Inside each boot of a rolling toy a small motor drives a roller through gears. Your part is the frame that holds them; a lid closes it at x = 6.5.

Datum: x from the roller's middle, y back from the boot's reference plane, z from the floor.
- Motor, size 130: can 20 mm with flats 15 apart above and below, 25 long, front at x 7.3, axis y 0, z 31.5. Rear bearing 10 mm, tags 7.5 either side. Its two 0.8 mm wires need strain relief.
- Three 2 x 10 mm gear pins at (y, z) 0, 21.5; 8.2, 15.8; 15.8, 22.2. Gears start at x 11.7, 9.2 and 6.7.
- Axle: 3 mm at 19, 13, 115 rpm. Its 26 mm tyre and hub fill x -4.2 to 4.2.
- Boot pegs: 2.9 mm, 4 long, at -13, 18 and 20.5, 39, from faces at x ±9.
- Lid: two 5 mm spigots, 1 long, at -6.5, 11.5 and 14, 34.3, each with a 2.3 mm tapping screw from the roller's side.

Near the motor's axis the boot leaves room to x = -25. Stall torque at the roller is 0.075 N m. 200,000 a year, two per toy.

Centre distances decide whether such small gears mesh, so one piece sets them all: motor, pins and axle. Injection moulded ABS holds such distances well and is stiff enough for 0.075 N m.

A plate 2.1 mm thick, from x 4.4 to 6.5, just clears the roller. The pins are pressed into it, two of them in posts that reach up to their gears. The axle runs in a greased 3.12 mm bore; at 115 rpm it needs no bearing.

The motor lies in a cup with 0.15 mm of play at its floor, which the draft widens to 0.66 mm at its mouth. Drafted walls can't grip it, so four small pads at the cup's mouth press on the flats by 0.04 mm each and fix the first mesh. Slots behind the pads free them in the mould and let air to the motor. The cup's end is open for bearing and tags, and two posts 1.5 mm apart pinch the wires.

Two sleeves, 17.8 mm long, take the boot's pegs from both sides, so closing the boot mounts the drive without screws. Two holes take the lid's screws.

The model, in CadQuery:

```python
"""Gear case. The floor of the gearbox, with the motor's cup and the two sleeves that the boot's pegs enter. The axle turns at 115 rpm in a greased bore."""

import math
import cadquery as cq

X, Y, Z = cq.Vector(1, 0, 0), cq.Vector(0, 1, 0), cq.Vector(0, 0, 1)


def tan(degrees):
    return math.tan(math.radians(degrees))


RIB_DRAFT = 0.6  # on ribs, bosses and bores
LEAD_IN = 0.4  # chamfer at the mouth of a bore
CLEAR_D = 2.6
BOSS_D = 5
SPIGOT = 1
PEG_FIT_D = 2.9
MODULE = 0.5
PINION_TEETH = 10
WHEEL_TEETH = 30
OUTPUT_TEETH = 29
GEAR_STEP = 2.5
GEAR_PIN_D = 2
TYRE_D = 26
AXLE_D = 3
PLATE_X = 4.4
FLOOR_X = 6.5
MOTOR_X = 7.3
CASE_WALL = 1.2
MOTOR_D, MOTOR_FLATS, MOTOR_L = 20, 15, 25  # size 130
MOTOR_PAD_Y, MOTOR_PAD_W, CRUSH = 5.5, 2, 0.04  # pads at the mouth of the motor's cup, and how far the can presses them
VENT_DRAFT = 3  # the mould's halves shut on each other along the vents
GRIP_Z, GRIP_D, GRIP_GAP = 7.2, 2.4, 1.5  # two posts above the motor's tags pinch its wires
AXLE = cq.Vector(0, 19, TYRE_D / 2)
MOTOR = cq.Vector(0, 0, 31.5)
CASE_SCREWS = (cq.Vector(0, -6.5, 11.5), cq.Vector(0, 14, 34.3))
CASE_EARS, EAR_HALF = (cq.Vector(0, -13, 18), cq.Vector(0, 20.5, 39)), 9
STAGE = MODULE * (PINION_TEETH + WHEEL_TEETH) / 2
LAST_STAGE = MODULE * (PINION_TEETH + OUTPUT_TEETH) / 2


def bearing(a, b):
    """Angle of the line from a to b, seen along x."""
    return math.degrees(math.atan2(b.z - a.z, b.y - a.y))


def toward(a, length, angle):
    return a + cq.Vector(0, length * math.cos(math.radians(angle)), length * math.sin(math.radians(angle)))


FIRST_PIN = toward(MOTOR, STAGE, -90)
SECOND_PIN = toward(FIRST_PIN, STAGE, -35)
SPAN = (AXLE - SECOND_PIN).Length
THIRD_PIN = toward(SECOND_PIN, STAGE, bearing(SECOND_PIN, AXLE) + math.degrees(math.acos((STAGE**2 + SPAN**2 - LAST_STAGE**2) / (2 * STAGE * SPAN))))
GEARS = tuple(pin + X * (FLOOR_X + 0.2 + GEAR_STEP * level) for pin, level in ((FIRST_PIN, 2), (SECOND_PIN, 1), (THIRD_PIN, 0)))


def rod(at, way, d, length, draft=0.0):
    """A round from a point along a way; a positive draft widens it."""
    if draft:
        return cq.Solid.makeCone(d / 2, d / 2 + length * tan(draft), length, at, way)
    return cq.Solid.makeCylinder(d / 2, length, at, way)


def outline(corners, grow):
    """The corners (u, v) of a counterclockwise polygon, moved outward by grow."""
    points = [cq.Vector(u, v) for u, v in corners]
    ways = [(b - a).normalized() for a, b in zip(points, points[1:] + points[:1])]
    moved = [p + (a + b).cross(Z) * (grow / (1 + a.dot(b))) for p, a, b in zip(points, ways[-1:] + ways, ways)]
    return [(p.x, p.y) for p in moved]


def along_x(corners, x, depth, draft):
    """A polygon (y, z) at that x, extruded by depth along x (against it, if negative); a positive draft widens it."""
    return (
        cq.Workplane("YZ", origin=(x, 0, 0))
        .polyline(corners).close()
        .workplane(offset=depth)
        .polyline(outline(corners, abs(depth) * tan(draft))).close()
        .loft(ruled=True)
    )


def centred(u, v, width, height):
    u0, u1, v0, v1 = u - width / 2, u + width / 2, v - height / 2, v + height / 2
    return [(u0, v0), (u1, v0), (u1, v1), (u0, v1)]


def flatted(at, d, flats, depth, draft):
    """A round along x with two flats, which face along z."""
    block = along_x(centred(at.y, at.z, 2 * d, flats), at.x, depth, draft)
    return block.intersect(rod(at, X * math.copysign(1, depth), d, abs(depth), draft))


def mouth(at, way, d, size=LEAD_IN):
    """The lead-in of a bore that starts at a point and runs along a way."""
    return rod(at, way, d + 2 * size, size + 0.1, -45)


def group(solids):
    return cq.Workplane().add(solids)


GEAR_ROOM = MODULE * (WHEEL_TEETH / 2 + 1) + 0.25
CASE_LOBES = ((MOTOR, MOTOR_D / 2 + 0.4), (FIRST_PIN, GEAR_ROOM), (SECOND_PIN, GEAR_ROOM), (THIRD_PIN, GEAR_ROOM), (AXLE, GEAR_ROOM - 0.3))
GEAR_PINS = (GEARS[0] - X * 3.3, GEARS[1] - X * 3.3, THIRD_PIN + X * PLATE_X)  # their ends in the case; the third is flush with the plate, behind which the roller runs
PAD_PLACES = [(y, level) for y in (MOTOR_PAD_Y, -MOTOR_PAD_Y) for level in (1, -1)]

floor, thickness = X * FLOOR_X, FLOOR_X - PLATE_X
case = group([rod(at + floor, -X, 2 * (r + CASE_WALL + 0.1), thickness, -2) for at, r in CASE_LOBES]).combine()
for screw, ear, lobe in zip(CASE_SCREWS, CASE_EARS, (FIRST_PIN, THIRD_PIN)):
    web = (screw, lobe, MOTOR, ear) if ear.y < 0 else (MOTOR, lobe, lobe + Y * 8, ear)
    case = case.union(along_x([(p.y, p.z) for p in web], FLOOR_X, -thickness, -2))
    case = case.union(group([rod(at + floor, -X, 7.6, thickness, -2) for at in (screw, ear)]))

case = case.union(flatted(MOTOR + X * PLATE_X, MOTOR_D + 3, MOTOR_FLATS + 3, MOTOR_X - MOTOR_L - 1.3 - PLATE_X, -RIB_DRAFT))
for ear in CASE_EARS:
    case = case.union(group([
        rod(ear + X * PLATE_X, -X, 5.8, PLATE_X + EAR_HALF - 0.1, -RIB_DRAFT),
        rod(ear + floor, X, 5.6, EAR_HALF - 0.1 - FLOOR_X, -1),
    ]))
case = case.union(group([rod(at - X * 0.1, -X, 4, at.x - PLATE_X - 1, RIB_DRAFT) for at in GEARS]))
case = case.union(group([
    rod(MOTOR + cq.Vector(MOTOR_X - MOTOR_L - 1, hand * (GRIP_D + GRIP_GAP) / 2, GRIP_Z), -X, GRIP_D, 3.6, -1) for hand in (1, -1)
]))

case = case.cut(flatted(MOTOR + X * (MOTOR_X - MOTOR_L), MOTOR_D + 0.15, MOTOR_FLATS + 0.15, MOTOR_L, RIB_DRAFT))

# Slots through the cup behind the pads, which also free them in the mould.
for y, level in PAD_PLACES:
    z = MOTOR.z + level * (MOTOR_FLATS / 2 + 1.3)
    case = case.cut(along_x(centred(y, z, MOTOR_PAD_W + 0.2, 2.8), PLATE_X, -MOTOR_L, VENT_DRAFT))

# Two pads on each flat of the can, in the plate at the cup's mouth. They hold the motor's shaft end, and so fix the first mesh.
face, back = MOTOR_FLATS / 2 - CRUSH, MOTOR_FLATS / 2 + 0.8
profile = ((PLATE_X, face), (FLOOR_X - 0.6, face), (FLOOR_X, face + 0.4), (FLOOR_X, back), (PLATE_X, back))
for y, level in PAD_PLACES:
    case = case.union(
        cq.Workplane("XZ", origin=(0, y, MOTOR.z))
        .polyline([(x, level * z) for x, z in profile]).close()
        .extrude(MOTOR_PAD_W / 2, both=True)
    )

# for the motor's end bearing and tags
recess = cq.Workplane("YZ", origin=(MOTOR_X - MOTOR_L, MOTOR.y, MOTOR.z))
case = case.cut(recess.circle(5.2).extrude(-2)).cut(recess.rect(17.4, 3.6).extrude(-2))

case = case.cut(group([
    cut
    for ear in CASE_EARS
    for way in (X, -X)
    for cut in (rod(ear, way, PEG_FIT_D, EAR_HALF, RIB_DRAFT), mouth(ear + way * (EAR_HALF - 0.1), -way, PEG_FIT_D + 0.18, 0.3))
]))

# each pin stops on its chamfer
pin_d, tip = GEAR_PIN_D - 0.03, GEAR_PIN_D / 10
case = case.cut(group([
    cut for end in GEAR_PINS for cut in (rod(end + X * 5, -X, pin_d, 5 - tip), rod(end + X * tip, -X, pin_d, tip, -45))
]))
case = case.cut(group([mouth(at - X * 0.1, -X, pin_d, 0.3) for at in GEARS[:2]]))

case = case.cut(group([rod(AXLE, X, AXLE_D + 0.12, 10), mouth(AXLE + X * PLATE_X, X, AXLE_D + 0.12, 0.3)]))
case = case.cut(group([
    hole
    for at in CASE_SCREWS
    for hole in (
        rod(at, X, CLEAR_D, 10),
        rod(at + X * (FLOOR_X - SPIGOT), X, BOSS_D + 0.15, 2),
        mouth(at + floor, -X, BOSS_D + 0.15),
    )
]))

result = case
```
